At the left end of a lap desk's frame, one member joins the front and rear rails and stops a pair of folding legs when they open. The long rails' outer faces are 306 mm apart. Each ends in three fingers, 12 mm long and 5.4 mm high, starting 5.55, 16.55 and 27.55 mm above the frame's lower edge. The top rests 38 mm above that edge. The legs are 26 mm wide and 10 mm thick with 1.5 mm rounded edges, and lie between 129.4 and 139.4 mm either side of the member's middle. They turn about an axis 32.2 mm inward from the frame's end face and 16 mm up, and must stop 30° past vertical, feet outward. Each then presses with up to 320 N. The maker needs 30,000 a year for indoor use.

Two jobs set the shape: interlocking with the long rails and giving the open legs a flat seat. A planed bamboo strip, 306 x 38 x 12 mm, is sawn, routed and varnished. Three gaps at each end, 5.6 mm high, take the long rails' fingers with 0.1 mm for glue on each face.

With a square lower edge, the legs would stop short of 30° on a sharp corner and crush it. At 30° the leg's flank crosses the inner face 7 mm up, so the edge is bevelled from there at the same angle. The seat is 7 / cos 30° = 8.1 mm long, and the leg's flat edge is 7 mm wide between its roundings. That makes 57 mm² and 5.6 MPa under 320 N.

The bevel takes 4 mm from the thickness and leaves 8 mm at the bottom. It runs the whole 282 mm between the corners, so one straight pass seats both legs.

The part in FreeCAD (millimetres):

```python
"""End rail."""

from math import radians, tan

import FreeCAD as App
import Part
from FreeCAD import Vector

frame_w = 306
rail_h, rail_t, finger = 38, 12, 5.5
inner_w = frame_w - 2 * rail_t
end_gaps = (1, 3, 5)
glue_play = 0.1
gap_w = finger + glue_play
splay, bevel_h = 30, 7                          # an open leg leans on the rail's bevel


def rail_blank(length, gaps, ends):
    """A rail on edge along x, its inner face toward +y, with box-joint fingers at the given ends."""
    notches = [
        Part.makeBox(
            rail_t, rail_t, gap_w,
            Vector(s * (length - rail_t) / 2 - rail_t / 2, -rail_t / 2, i * finger - glue_play / 2),
        )
        for s in ends
        for i in gaps
    ]
    return Part.makeBox(length, rail_t, rail_h, Vector(-length / 2, -rail_t / 2, 0)).cut(notches)


def leg_bevel(start, end):
    """What is cut off a rail's lower inner edge to seat the open legs."""
    profile = Part.makePolygon([
        Vector(start, rail_t / 2, 0),
        Vector(start, rail_t / 2, bevel_h),
        Vector(start, rail_t / 2 - bevel_h * tan(radians(splay)), 0),
        Vector(start, rail_t / 2, 0),
    ])
    return Part.Face(profile).extrude(Vector(end - start, 0, 0))


result = rail_blank(frame_w, end_gaps, (-1, 1)).cut(leg_bevel(-inner_w / 2, inner_w / 2)).removeSplitter()
Part.show(result)
```
